This clamp fixes a pendant holder to the 25 mm aluminium handlebar of a lifter, and the operator must be able to turn it to suit and lock it with one screw. The holder is folded from 3 mm aluminium; its flat back lies 18 mm from the bar's axis and extends from 15 to 42 mm to one side of it. With a 1 kg pendant inside, a knock of 50 N at 70 mm from the axis must not turn it. It works outdoors; 300 a year.

A knock brings 50 × 70 = 3.5 N·m, and the pendant's 10 N, taken at the same 70 mm, another 0.7, so 4.2 N·m in all. An M4 screw at 2 N·m pulls about 2.5 kN, and a slit ring turns that into roughly 2 × 0.15 × 2,500 × 0.0126 = 9 N·m of grip, so one small screw will do.

The ring is 10 mm plate in 5052-H32, the same alloy family as the holder, so that the two can be welded. Its whole outline is laser-cut, and only the screw hole needs drilling and tapping. The bore is 25.2 mm and the outside 42 mm, with a 3 mm slit through a lug 18 mm high. The screw crosses the lug 23 mm from the axis, and its thread has 5.5 mm of hold in the far half. Its 7 mm head seats flat there: the head's edge comes to 19.5 mm from the axis, and the ring's round stands proud of the lug's face only out to 19 mm. At 22 mm the edge would come to 18.5 mm and ride up on the round. The lug ends at 30 mm, so that its face stays flat out to 27 mm, just past the head's far edge at 26.5 mm.

Opposite the slit a horn rises to a flat top at 18 mm, reaching 28 mm sideways. It meets the holder's back over 13 mm, where it is welded. Ring and holder are then powder coated together, with the bore and the screw hole masked: a coat of 0.08 mm would take 0.16 mm of the bore's 0.2 mm play and clog the thread.

The model, in CadQuery:

```python
"""Cradle ring."""

import cadquery as cq

BAR_D = 25
CRADLE_RISE = 18
RING_D, RING_T, RING_LUG, RING_SCREW = 42, 10, 18, 23  # the screw's head clears the round


def ring_body():
    cradle = (
        cq.Workplane("XY")
        .polyline([(0, 0), (0, CRADLE_RISE), (-28, CRADLE_RISE), (-20, 4)])
        .close()
        .extrude(RING_T)
    )
    lug = (
        cq.Workplane("XY", origin=(RING_SCREW, 0, 0))
        .box(14, RING_LUG, RING_T, centered=(True, True, False))
        .edges("|Z")
        .fillet(3)
    )
    bore = cq.Workplane("XY").circle(BAR_D / 2 + 0.1).extrude(RING_T)
    slit = cq.Workplane("XY").box(RING_D, 3, RING_T, centered=(False, True, False))
    return (
        cq.Workplane("XY")
        .circle(RING_D / 2)
        .extrude(RING_T)
        .union(cradle)
        .union(lug)
        .cut(bore)
        .cut(slit)
    )


ring = (
    ring_body()
    .copyWorkplane(cq.Workplane("XZ", origin=(RING_SCREW, -RING_LUG / 2, RING_T / 2)))
    .hole(2 * 2)
    .copyWorkplane(cq.Workplane("XZ", origin=(RING_SCREW, -RING_LUG / 2, RING_T / 2)))
    .hole(2 * 2.25, RING_LUG / 2)
)

result = ring
```
